- The hand turns a hub on the main shaft of a 12 kV switch. This arm carries the pin by which the hub pushes the spring drive's carrier round.
- Hub: 40 mm outside; the arm sits on its inner end.
- Pin: 10 mm in diameter, parallel to the shaft, 56.5 mm from its axis.
- Measured outward from the carrier's face: the hub's end lies at 0.5 mm, and a moving link passes at 9 mm.
- A 20 mm collar stands on the carrier, 56 mm from the shaft's axis. It comes within 33° of the pin.
- The pin meets the carrier's 10 mm cheek, so the push acts 5 mm below the carrier's face.
- Worst load: 250 N on a jammed handle. That is 75 N m, which the linkage raises by 17.1 / 11.2 to 115 N m at the hub.
- Indoors and dry. 2,000 a year.

The arm has to carry 115 N m from a hub to a pin within a 9 mm gap. It is a flat plate, laser-cut from 6 mm S355 and welded to hub and pin. It starts level with the hub's end, 0.5 mm off the carrier, and leaves 2.5 mm to the passing link. So both seams go on its outer face and rise no more than 2 mm; on the inner face they would rub on the carrier.

- **Outline:** a 27 mm radius round the hub tapers to 10 mm round the pin. The taper puts width where bending is greatest and still clears the carrier's collar by about 6 mm.
- **Holes:** 40.2 and 10.2 mm, so hub and pin slip in for welding. About 7 mm of plate is left round the hub and 5 mm round the pin.
- **Strength:** the pin takes 115 / 0.0565 = 2.0 kN, acting 8.5 mm from the plate's middle. That twists the arm with 17 N m. Beside the pin's hole, where the plate is 24 x 6 mm, the twist gives about 70 MPa of shear and the push adds about 20, well within S355.

The part in FreeCAD (millimetres):

```python
"""Operating arm. The shaft's axis is the z axis; z = 0 lies in the middle of the plate, 3.5 mm out from the carrier's face."""

import FreeCAD as App
import Part
from FreeCAD import Vector
from math import acos, atan2, cos, degrees, dist, radians, sin

ARM_T = 6
DRIVE_PIN_R = 56.5
DRIVE_PIN_D = 10
HUB_D = 40
ORIGIN = (0, 0)


def polar(r, angle, about=ORIGIN):
    return Vector(about[0] + r * cos(radians(angle)), about[1] + r * sin(radians(angle)), 0)


def heading(a, b):
    return degrees(atan2(b[1] - a[1], b[0] - a[0]))


def lobes(*circles):
    """A face stretched round circles (u, v, radius), taken anticlockwise."""
    pairs = list(zip(circles, circles[1:] + circles[:1]))
    ways = [heading(a, b) - degrees(acos((a[2] - b[2]) / dist(a[:2], b[:2]))) for a, b in pairs]
    edges = []
    for k, (a, b) in enumerate(pairs):
        start = ways[k - 1]
        middle = start + (ways[k] - start) % 360 / 2
        leave = polar(a[2], ways[k], a)
        edges.append(Part.Arc(polar(a[2], start, a), polar(a[2], middle, a), leave).toShape())
        edges.append(Part.LineSegment(leave, polar(b[2], ways[k], b)).toShape())
    return Part.Face(Part.Wire(edges))


def drill(shape, d, *places, depth=2000):
    """Holes square to a plane, reaching half of depth to each side of it."""
    for x, y in places:
        shape = shape.cut(Part.makeCylinder(d / 2, depth, Vector(x, y, -depth / 2)))
    return shape


def make_operating_arm():
    profile = lobes((0, 0, 27), (DRIVE_PIN_R, 0, 10))
    arm = profile.translated(Vector(0, 0, -ARM_T / 2)).extrude(Vector(0, 0, ARM_T))
    arm = drill(arm, HUB_D + 0.2, ORIGIN)
    arm = drill(arm, DRIVE_PIN_D + 0.2, (DRIVE_PIN_R, 0))
    return arm


result = make_operating_arm()
Part.show(result)
```
